A slicing machine's knife arm starts at an upright mounting plate inside a column and leaves through a slot 52 mm wide. This first length runs straight out from the plate; 70 mm from it, on the centre line, the arm turns 50° forward into the next length, whose outline is 40 mm high and 20 mm wide. If the drive stalls, the knife is pushed forward or back with 420 N, 422 mm from the plate. Two leads, 6 and 3 mm thick, enter from the rear through a grommet that needs a 20 mm hole, 27.5 mm from the plate, and continue inside the arm. Grease and steam get in at the slot. The machine is built 200 times a year.

The leads need a hollow arm, and the next length sets the outline, so this is a piece of 40 × 20 mm box tube in stainless 304. It is sawn square at the plate and at 25° at the other end. Half the turn on each side gives both tubes the same cut face, and the weld runs all round.

The wall is 3 mm, and the weakest place is the cable hole in the rear wall. Stall bends it with 420 × 394.5 = 166,000 N·mm. With the hole taken out, the section modulus is about 1,030 mm³, so the stress is about 160 MPa, against a yield of about 210. The hole goes through the rear wall only; the front wall stays whole.

At 20 mm wide, the tube leaves room on both sides of the slot.

The model, in OpenSCAD:

```openscad
// Arm neck.

$fn = 96;
eps = 0.01;

SHEET = 1.5;
PLATE_T = 10;
RAIL_15 = [15, 15, 4, 5.3, 28, 34, 61.4, 26, 26, 5];
COLUMN_X = [-474, -364];
SPINE_T = 5;
SPINE_BACK = COLUMN_X[0] + SHEET;
SPINE_FACE = SPINE_BACK + SPINE_T;
Z_SEAT_X = SPINE_FACE - 0.5;  // the rails' seats, milled after welding
SLIDE_X = Z_SEAT_X + RAIL_15[4];
SLIDE_FACE = SLIDE_X + PLATE_T;
ARM_W = 20;
ARM_H = 40;
ARM_WALL = 3;
ARM_R = 4;
CRANK_X = -352;
CRANK = 50;
ARM_FOOT_T = 8;
NECK_WAY_X = -394.5;  // where leads enter the arm
NECK_L = CRANK_X - SLIDE_FACE - ARM_FOOT_T;
NECK_X = SLIDE_FACE + ARM_FOOT_T;
NECK_GROMMET_D = 20;  // hole


module rectangle(w, h, radius) {
    offset(r = radius)
        square([w - 2 * radius, h - 2 * radius], center = true);
}

module box_tube(w, h, wall, radius, z0, z1) {
    translate([0, 0, z0])
        linear_extrude(z1 - z0)
            difference() {
                rectangle(w, h, radius);
                rectangle(w - 2 * wall, h - 2 * wall, radius - wall);
            }
}

// Arm tube along x, mitred at both ends.
module arm_tube(length, start, end) {
    a = ARM_W * tan(start);
    b = ARM_W * tan(end);
    intersection() {
        rotate([90, 0, 90])
            box_tube(ARM_W, ARM_H, ARM_WALL, ARM_R, -ARM_W, length + ARM_W);
        translate([0, 0, -ARM_H])
            linear_extrude(2 * ARM_H)
                polygon([[-a, -ARM_W], [length - b, -ARM_W], [length + b, ARM_W], [a, ARM_W]]);
    }
}

module neck_grommet_hole() {
    translate([NECK_WAY_X - NECK_X, ARM_W / 2 - 2 * ARM_WALL, 0])
        rotate([-90, 0, 0])
            cylinder(d = NECK_GROMMET_D, h = 2 * ARM_WALL + eps);
}

difference() {
    arm_tube(NECK_L, 0, CRANK / 2);
    neck_grommet_hole();
}
```
